Along the front of a robot's curved squeegee, a 3 mm rubber blade has to be held evenly against a solid bar, and staff take it off by hand to change the blade. From the curve's centre, the blade's front face has a radius of 573 and runs to 33.9 degrees each side, M5 bolts pass 38 above the floor at 5.7, 13.7, 22.4 and 29.5 degrees each side, and the bar behind the blade reaches from 25 to 55 above the floor. The blade must bend freely below the bar, everything is wet with detergent, and the yearly need is 150.

Rubber between bolts up to 114 mm apart would gape, so a continuous strip spreads the clamping. It is 2 mm 304 stainless, laser cut flat, rolled to the blade's radius and powder coated.

The strip is 20 high and centred on the bolts, from 28 to 48 above the floor. Its lower edge thus stays 3 above the bar's, and the blade bends over the bar's edge and not over the strip's. It ends at 30.8 degrees, about 13 mm past the last bolt.

Eight round holes of 5.5 take the bolts, and between them the strip keeps its full 20. Neither bar nor blade has pegs that would need windows in it, and a 9 mm square window would leave only 11 of the 20 mm, so that the strip would be 45% less stiff there, just where it has to spread the clamping. Because hands hold the strip at every blade change, the cut edges of its outline are broken by 0.3. At 615 mm it is too long to tumble, so that is brushed on by hand. The strip's four corners could still scratch a hand if they were square, so they are rounded to a radius of 3 in the laser cut.

The model, in FreeCAD:

```python
"""Front strap, as it stands on the squeegee: z = 0 is the floor, and the curve's centre lies at x = 0, y = -511."""

import math

import FreeCAD as App
import Part
from FreeCAD import Vector

THIN = 2
EDGE_BREAK = 0.3  # on cut edges that a hand meets, where the piece is too long for the tumbler
BLADE_R = 600
BLADE_BACK = 89
BAR_W = 20
REAR_T = 4
FRONT_T = 3
BAR_R = BLADE_R - REAR_T - BAR_W / 2
BOLT_Z, BOLT_ANGLES, STRAP_H = 38, (5.7, 13.7, 22.4, 29.5), 20
CLEAR = {3: 3.4, 4: 4.5, 5: 5.5, 6: 6.6, 8: 9}


def edges_broken(sheet):
    """The sheet with the outline of both its sides chamfered. Round holes stay as they are cut."""
    rims = [e for e in sheet.Edges if isinstance(e.Curve, (Part.Line, Part.Circle)) and e.Length > 2 * THIN]
    return sheet.makeChamfer(EDGE_BREAK, rims)


def on_arc(radius, angle, z=0):
    """A point of the squeegee's curve, at an angle from its middle."""
    a = math.radians(angle)
    return Vector(radius * math.sin(a), radius * math.cos(a) + BLADE_BACK - BLADE_R, z)


def curved_strip(inner, outer, angle, z0, z1):
    ends = [[on_arc(r, a, z0) for a in (-angle, 0, angle)] for r in (inner, outer)]
    band = Part.Wire([
        Part.Arc(*ends[0]).toShape(),
        Part.makeLine(ends[0][2], ends[1][2]),
        Part.Arc(*reversed(ends[1])).toShape(),
        Part.makeLine(ends[1][0], ends[0][0]),
    ])
    return Part.Face(band).extrude(Vector(0, 0, z1 - z0))


BAR_IN = BAR_R - BAR_W / 2
STRAP_ANGLE = BOLT_ANGLES[-1] + 1.3
STRAP_CORNER = 3  # radius of the corners, which a hand meets at every blade change
inner = BAR_IN - FRONT_T - THIN

strip = curved_strip(inner, inner + THIN, STRAP_ANGLE, BOLT_Z - STRAP_H / 2, BOLT_Z + STRAP_H / 2)
strip = strip.makeFillet(STRAP_CORNER, [e for e in strip.Edges if abs(e.Length - THIN) < 0.01])
holes = [
    Part.makeCylinder(CLEAR[5] / 2, 3 * THIN, on_arc(inner - THIN, a, BOLT_Z), on_arc(1, a) - on_arc(0, a))
    for angle in BOLT_ANGLES
    for a in (-angle, angle)
]
strip = strip.cut(holes)

result = edges_broken(strip)
Part.show(result)
```
